Two suction cups must hang from one air outlet of a robot gripper and lift a 0.5 kg carton; they pull with 24 N each at most. The outlet is in a metal face 38 mm across, taken as z = 0 with z down. It has a 15 mm bore, free for 3 mm up to a filter, inside an O-ring, and two M4 threads at (±14, 0). The cups' fittings sit at (0, ±19.5), on faces at z = 44, each with a 10 mm stem 8 mm long and a 20 mm flange. The fixing must stay tight for years and be reached from below. Packing-hall air, 800 a year.

The air has to fork inside the part: down the middle, sideways to both cups, and down again. Drilled from solid, the sideways duct would need plugs. Printed in PA12 it is simply left open, 6 mm wide between two 7 mm drops, and no mould has to be paid for. Tumbling smooths the surface.

Two round pods of 41 mm overlap under a sloping shoulder and back up the 20 mm flanges. The stems are bonded into 10.1 mm holes, 9 mm deep. A 14.7 mm spigot enters the outlet and leaves the flat face to press the O-ring.

Nylon creeps under screws, so each screw runs through an 8 mm steel sleeve pressed into a 5.9 mm hole. The nylon there is 8.3 mm thick: a washer nips it by 0.3 mm, then bottoms on steel. Wells of 9.5 mm, cut up between the pods, let the screws in from below.

CAD program (CadQuery, mm):

```python
"""Cup holder. Two pods under a sloping shoulder; the air forks inside it. z points down, and the outlet's face, the brief's z = 0, lies at z = 114 here."""

import math
import cadquery as cq

NYLON_PRESS = 0.1


def polar(radius, angle):
    return radius * math.cos(math.radians(angle)), radius * math.sin(math.radians(angle))


def circle_of(diameter, count, start=0):
    return [polar(diameter / 2, start + 360 * k / count) for k in range(count)]


SLEEVE_D = 6
SLEEVE_LENGTH = 8
STEM_END = 114
PLENUM_D = 15
HOLDER_SCREWS = 28
HOLDER_SINK = 9.5
HOLDER_SEAT = STEM_END + SLEEVE_LENGTH + 0.3  # the nylon is thicker than its sleeves by more than a print scatters, so the washers always nip it before they bottom
HOLDER_PILOT = 3
FITTING_STEM = 10
HOLDER_TOP_D, HOLDER_SHOULDER, HOLDER_END, POD_D, CUP_PITCH = 46, 129, 158, 41, 39
HOLDER_STEP_WIDTH, HOLDER_STEP, HOLDER_SEAM, HOLDER_SEAM_SIZE = 62, 119, 124, 0.6  # the shoulder slopes to a step, and ends in a seam

CUP_SPOTS = [(0, side * CUP_PITCH / 2) for side in (1, -1)]

sections = [
    cq.Workplane("XY", origin=(0, 0, z)).slot2D(length, width, 90).val()
    for z, length, width in (
        (STEM_END, HOLDER_TOP_D, POD_D),
        (HOLDER_STEP, HOLDER_STEP_WIDTH, POD_D + 1),
        (HOLDER_SEAM - HOLDER_SEAM_SIZE, HOLDER_STEP_WIDTH, POD_D + 1),
        (HOLDER_SEAM + 0.2, HOLDER_STEP_WIDTH - 2 * HOLDER_SEAM_SIZE, POD_D + 1 - 2 * HOLDER_SEAM_SIZE),
        (HOLDER_SHOULDER, CUP_PITCH + POD_D - 6, POD_D - 1),
        (HOLDER_SHOULDER + 12, CUP_PITCH + 10, 14),
    )
]
holder = cq.Workplane(obj=cq.Solid.makeLoft(sections, True))

pod = (
    cq.Workplane("XY", origin=(0, 0, HOLDER_END))
    .circle(POD_D / 2)
    .extrude(-(HOLDER_END - HOLDER_SHOULDER + 5))
    .edges("%CIRCLE")
    .fillet(8)
)
for x, y in CUP_SPOTS:
    holder = holder.union(pod.translate((x, y, 0)))

pilot = cq.Workplane("XY", origin=(0, 0, STEM_END - HOLDER_PILOT))
holder = holder.union(pilot.circle((PLENUM_D - 0.3) / 2).extrude(HOLDER_PILOT))

inlet = (
    cq.Workplane("XY", origin=(0, 0, STEM_END - HOLDER_PILOT))
    .circle(10 / 2)
    .extrude(HOLDER_SHOULDER + 5 - (STEM_END - HOLDER_PILOT))
)
fork = cq.Workplane("XZ", origin=(0, 0, HOLDER_SHOULDER)).circle(6 / 2).extrude(CUP_PITCH / 2, both=True)

holder = (
    holder.cut(inlet)
    .cut(fork)
    .copyWorkplane(cq.Workplane("XY", origin=(0, 0, HOLDER_END)))
    .pushPoints(CUP_SPOTS)
    .hole(7, HOLDER_END - (HOLDER_SHOULDER - 4))
    .pushPoints(CUP_SPOTS)
    .hole(FITTING_STEM + 0.1, 9)
    .pushPoints(circle_of(HOLDER_SCREWS, 2))  # its screws go in from below, through steel sleeves
    .cboreHole(SLEEVE_D - NYLON_PRESS, HOLDER_SINK, HOLDER_END - HOLDER_SEAT)
)

result = holder
```
